An M6 screw in the end of a 16 mm shaft holds a belt pulley against the shaft's shoulder, and this washer passes the screw's force, about 6 kN (20 mm² at 300 MPa), to the pulley. It lies on the floor of a pocket in the pulley, 80 mm across and 12 mm deep; the shaft ends 1 mm below that floor, in a bore that is 16.8 mm wide at its chamfer and has a 5 mm keyway reaching 10.3 mm from the axis. The screw is 16 mm long with a head 10 mm across and 6 mm high, which must stay inside the pocket, and the drive runs dry indoors at 2,350 rpm; yearly need: 200.

The screw's head is smaller than the pulley's bore, so the washer has to bridge the gap and bend as little as possible. A common thin washer would dish into the bore.

At 24 mm across it reaches 12 mm from the axis, past the end of the keyway, and rests on about 210 mm² of the pulley. That is 6,000 / 210 = 29 MPa.

It is 4 mm thick. Across its middle, half the force on a lever of about 3.8 mm gives 3,000 × 3.8 / (17.4 × 4² / 6) = 246 MPa, which C45 carries without hardening. With the head on top it stands 10 mm high in the 12 mm pocket, and 16 - 4 - 1 = 11 mm of screw is left for the thread.

The hole is 6.6 mm, a free fit for M6. At this number it is turned and parted from bar, then tumbled and zinc plated against rust.

The model, in CadQuery:

```python
"""Pulley washer."""

import cadquery as cq

WASHER_T = 4
M6_CLEAR = 6.6

result = (
    cq.Workplane("XY")
    .circle(24 / 2)
    .circle(M6_CLEAR / 2)
    .extrude(WASHER_T)
    .edges("%CIRCLE")
    .chamfer(0.1)
)
```
